In the middle of a robot's turret stands a tube that never turns. It leads a vacuum hose of 2.5 mm and a 2 mm cable up to a rotary unit at the shoulder. Heights count from its lower end.
- It stands in an aluminium deck with a 15 mm bore, from 0 to 33 mm.
- Directly on the deck sits a ball bearing, 15 mm bore and 5 mm wide, whose inner ring must be held down.
- The rotary unit at the top is 12.45 mm across and 19 mm long, with its upper face at 270 mm.
- From 40 mm upward another tube, of 18 mm bore, turns round it at up to 1,000°/s and must not touch.
- It carries only its own weight and the rotary unit's slight drag.
- Nothing may flake or corrode.
- One per robot, 200 robots a year.

Slim and 270 mm long, this tube must stay clear of one that spins round it. At 16 mm outside it leaves 1 mm all round. A 5 N push at the top would bend stainless steel about 0.05 mm over the free 232 mm; aluminium would give nearly three times that. Type 303 turns well and needs no coating that could flake.

The foot is 14.98 mm across for 38 mm: 33 mm in the deck, where it is bonded, and 5 mm through the bearing. The step to 16 mm then holds the bearing's inner ring on the deck.

A 12 mm bore passes hose and cable side by side and leaves 1.5 mm of wall at the foot. At the top it widens to 12.5 mm for 19 mm, so the rotary unit drops in against a step and is flush with the end.

CAD program (CadQuery, mm):

```python
"""Spine."""

import cadquery as cq

SLIP = 0.02  # off a shaft or pilot that is pushed in
LEAD_IN = 0.5
CARRIAGE_Z = 131
CARRIAGE_T = 25
TUBE_Z = CARRIAGE_Z + CARRIAGE_T
TUBE_L = 242
DECK_Z, DECK_T = TUBE_Z + TUBE_L, 6
DECK_BOSS_L = 21
MODULE_H = 99
MODULE_Z = (DECK_Z + DECK_T, DECK_Z + DECK_T + MODULE_H)  # elbow motor, shoulder motor
CAP_Z, CAP_H = MODULE_Z[1] + MODULE_H, 26
SPINE_D = 16
SPINE_BORE = 12
INDEX_Z = 6
LINK_GAP = 1
ARM_Z = CAP_Z + CAP_H + LINK_GAP
CAPSULE_D, CAPSULE_L = 12.5, 14  # through-bore slip ring
GLAND_L = 5
SHOULDER_RING_Z = 18


def profile(*steps):
    """A turned outline from (diameter, z) or (diameter, z, chamfer), as (radius, z)."""
    points, out = [cq.Vector(s[0] / 2, s[1]) for s in steps], []
    for k, (step, p) in enumerate(zip(steps, points)):
        near = (points[k - 1], points[(k + 1) % len(points)])
        out += [p + (q - p).normalized() * step[2] for q in near] if len(step) > 2 else [p]
    return [(round(p.x, 4), round(p.y, 4)) for p in out]


SPINE_FOOT = 15
UNION_L = CAPSULE_L + GLAND_L  # the seat that slip ring and gland share
SPINE_L = ARM_Z + SHOULDER_RING_Z - DECK_Z + DECK_BOSS_L
SPINE_NECK = DECK_BOSS_L + DECK_T + INDEX_Z + 5
SPINE = profile((SPINE_BORE, 0), (SPINE_FOOT - SLIP, 0, LEAD_IN), (SPINE_FOOT - SLIP, SPINE_NECK), (SPINE_D, SPINE_NECK), (SPINE_D, SPINE_L),
                (CAPSULE_D, SPINE_L, 0.3), (CAPSULE_D, SPINE_L - UNION_L), (SPINE_BORE, SPINE_L - UNION_L))

result = cq.Workplane("XZ").polyline(SPINE).close().revolve(360, (0, 0, 0), (0, 1, 0))
```
